A position sensor reads the main shaft of a prosthetic hand, and this part holds it in line; we need 200 a year. Take the shaft's axis as zero height and its middle as zero length. A flat metal plate, 2 mm thick, has its top 12.5 mm below the axis and reaches to 34 mm along it. Its two 2.4 mm holes, for 2.2 x 6.5 tapping screws, lie 27.5 mm along and 4 mm to either side of the axis. The gearbox ends at 24 mm. A crank with a hub of 6 mm radius turns from 24.3 to 27.3 mm; its arm and link swing above the shaft, out to 10.5 mm radius and 30.4 mm along. The sensor is 11 wide, 12 high and 2.2 mm thick, bored in its centre, with pins on top, and starts at 32 mm. The shaft's tip reaches 34.8 mm, and the hand's wall leaves room to 36 mm. A round screw boss of the hand's cover, 7 mm across, comes down to the plate; its centre is 30 mm along and 12 mm from the axis, on the wrist's side. Three thin leads run off towards the wrist and must stay clear of the crank. Forces are negligible.

With almost no load, the difficulty is reaching round a moving crank. A foot has to pass under it and a wall rise beyond it, and one print in PA12 does that without assembly.

The foot is 14.6 mm wide and 5.5 mm thick, which leaves 1 mm under the crank's hub. Two tapping screws come up through the plate into 1.7 mm holes, where a driver can reach them.

The wall starts at 32 mm and holds the sensor in a pocket open at the top and towards the crank. The sensor drops in from above and is glued. The pocket is 0.1 mm wider a side, which keeps the sensor in line but is less than a print can vary, so a tight pocket is filed until the sensor goes in freely. Behind it 1.5 mm of wall remains, with a 7 mm hole for the shaft's tip.

A small eye with a 2.2 mm hole stands at one upper corner and leads the wires away outside the crank's plane. On the wrist's side it ends 8 mm from the axis, which leaves 0.9 mm to the cover's screw boss. An eye 1 mm longer would touch the boss with its corner, with no gap for the spread of two prints.

The model, in build123d:

```python
"""Potentiometer mount.

y runs along the shaft from its middle, x towards the fingers and z up; the shaft's axis is at z = 2.5, not at 0.
"""

from build123d import *

TAPPING_PILOT = 1.7
AXIS_Z = 2.5
SHAFT_BEARING = (6, 10, 8)
CHASSIS_TOP = -10
EAR_IN = 16
EAR_OUT = EAR_IN + SHAFT_BEARING[2]
POT_SIZE = (11, 12, 2.2)
POT_Y = 32
POT_SCREWS = [(-4, 27.5), (4, 27.5)]
LEAD_EYE, LEAD_EYE_D = (-7.5, 33.8, 9.4), 2.2  # keeps the potentiometer's leads off the cranks


def block(x0, x1, y0, y1, z0, z1):
    return Solid.make_box(x1 - x0, y1 - y0, z1 - z0, Plane((x0, y0, z0)))


def rod(d, start, end):
    way = Vector(end) - Vector(start)
    return Solid.make_cylinder(d / 2, way.length, Plane(start, z_dir=way))


def cross_hole(d, x, z, reach=15):
    return rod(d, (x, -reach, z), (x, reach, z))


wide, high, thick = POT_SIZE
back = POT_Y + thick
with BuildPart() as mount:
    add(block(-7.3, 7.3, EAR_OUT + 0.3, back + 1.5, CHASSIS_TOP, CHASSIS_TOP + 5.5))
    add(block(-7.3, 7.3, POT_Y, back + 1.5, CHASSIS_TOP, AXIS_Z + high / 2))
    x, y, z = LEAD_EYE
    add(block(x - 0.5, -wide / 2 - 0.1, POT_Y - 0.2, back + 1.6, AXIS_Z + 2, z + 2))  # ends short of the cover's screw boss
    add(rod(LEAD_EYE_D, (x - 2, y, z), (0, y, z)), mode=Mode.SUBTRACT)
    add(block(-wide / 2 - 0.1, wide / 2 + 0.1, POT_Y, back, AXIS_Z - high / 2, AXIS_Z + high), mode=Mode.SUBTRACT)
    add(cross_hole(7, 0, AXIS_Z, back + 2), mode=Mode.SUBTRACT)
    add([rod(TAPPING_PILOT, (x, y, CHASSIS_TOP), (x, y, CHASSIS_TOP + 5.5)) for x, y in POT_SCREWS], mode=Mode.SUBTRACT)

result = mount.part
```
